Two M3 screws come through each mounting lug of a servo from the front, and something behind the lug has to receive them. Nobody should have to hold a spanner there while the screws are driven.

Take the lug's rear face as datum, midway between the two screws. The screws are 10 mm apart and reach 3.75 mm behind the datum. The lug is 19 mm long in the direction of the pair, and its free edge is 2.5 mm outside the screw line. On the other side the servo case rises 4.15 mm from that line.

The screws get medium thread lock and are tightened to only 0.15 N·m, since the lug is plastic, and they must hold through the jolts of a classroom rover. The lugs should not be dented. Each servo has two such lugs: 4,000 pieces a year, no special tooling.

One piece with two threads replaces two nuts, and the servo case can stop it turning. A bar 8 mm wide, with its threads on the middle line, lies 0.15 mm from the case. When the first screw is driven, the bar can only lean against the case, so no spanner is needed.

Bright flat steel is stocked at 8 by 3 mm, so the section needs no machining. Pieces are sawn to 16 mm, drilled and tapped M3 in a jig, then tumbled and blackened. The length leaves 3 mm beyond each hole centre and stays within the 19 mm lug.

In 3 mm of steel the screw has six threads of 0.5 mm pitch. That is ample for the pull at 0.15 N·m, about 0.15 / (0.2 × 0.003) = 250 N. The broad flat face spreads this over the plastic. So small a pull can't be trusted to keep the screws from working loose in plain threads; the thread lock does that.

CAD program (FreeCAD, mm):

```python
"""Nut bar. It lies in the corner between lug and case, and takes both screws, so it needs no spanner."""

import FreeCAD as App
import Part
from FreeCAD import Vector

M3 = 3
LUG_PITCH = (49, 10)
BAR_W, BAR_L, BAR_T = 8, 16, 3
BAR_HOLES = [(0, j * LUG_PITCH[1] / 2) for j in (-1, 1)]

bar = Part.makeBox(BAR_W, BAR_L, BAR_T, Vector(-BAR_W / 2, -BAR_L / 2, 0))
for x, y in BAR_HOLES:  # tapped through
    bar = bar.cut(Part.makeCylinder(M3 / 2, BAR_T + 2, Vector(x, y, -1)))

result = bar
Part.show(result)
```
